A fitter closes a plastic case by hand with a pin screw, and this part keeps the screw in place.

Take the case's flat face as datum. An M4 x 0.7 screw stands out of a 4.4 mm hole. Its thread starts 1.1 mm from the face and is full to 6.3 mm; the pointed tip ends at 8 mm and shouldn't stick out. The case's end is 7 mm from the axis, and the part may not overhang it.

Fingers give about 0.2 N m, which pulls with some 250 N. The case is polycarbonate and must not be crushed. The part is taken off and refitted a few times in its life, in a dry panel. 40,000 are needed a year.

At 40,000 a year a nut former pays: the blank is upset, hollowed from both ends and pierced in cold-heading steel, then knurled, tapped and blackened.

The nut is 8 mm high, so the screw's tip ends flush. A counterbore, 4.4 mm wide and 2 mm deep, clears the unthreaded start of the screw; without it the nut would jam before it reached the case. About 4.3 mm of full thread then engages, some six turns.

The head is 11 mm across, which stays 1.5 mm inside the case's end, and has a diamond knurl for the fingers. Below it a plain collar, 8.5 mm across and 2.5 mm high, bears on the case and keeps the knurl off it. After its chamfer the collar has about 31 mm² of contact, so 250 N presses with 8 MPa.

The model, in build123d:

```python
"""Thumb nut. Finger-tight on the case, which then holds the screw's head by friction."""

from build123d import *

SIDES = (-1, 1)
SCREW_HOLE = 4.4
SCREW_D = 4
NUT_RELIEF = 2
KNOB_D, KNOB_H, KNOB_EDGE, COLLAR_D, COLLAR_H = 11, 8, 0.4, 8.5, 2.5
KNURL_TEETH, KNURL_ANGLE, KNURL_DEPTH = 30, 30, 0.25


def knob():
    """Collar and diamond-knurled head, standing on the face that bears on the case."""
    with BuildPart() as head:
        with Locations((0, 0, (COLLAR_H + KNOB_H) / 2)):
            Cylinder(KNOB_D / 2, KNOB_H - COLLAR_H)
            chamfer(head.edges().filter_by(GeomType.CIRCLE), KNOB_EDGE)
            for hand in SIDES:
                with PolarLocations(KNOB_D / 2, KNURL_TEETH):
                    Box(KNURL_DEPTH * 2**0.5, KNURL_DEPTH * 2**0.5, KNOB_H, rotation=(hand * KNURL_ANGLE, 0, 45), mode=Mode.SUBTRACT)
        with BuildSketch():
            Circle(COLLAR_D / 2)
        extrude(amount=COLLAR_H)
        chamfer(head.faces().sort_by(Axis.Z)[0].edges(), KNOB_EDGE)
    return head.part


with BuildPart() as nut:
    add(knob())
    with Locations(Rot(180, 0, 0)):
        CounterBoreHole(SCREW_D / 2, SCREW_HOLE / 2, NUT_RELIEF)

result = nut.part
```
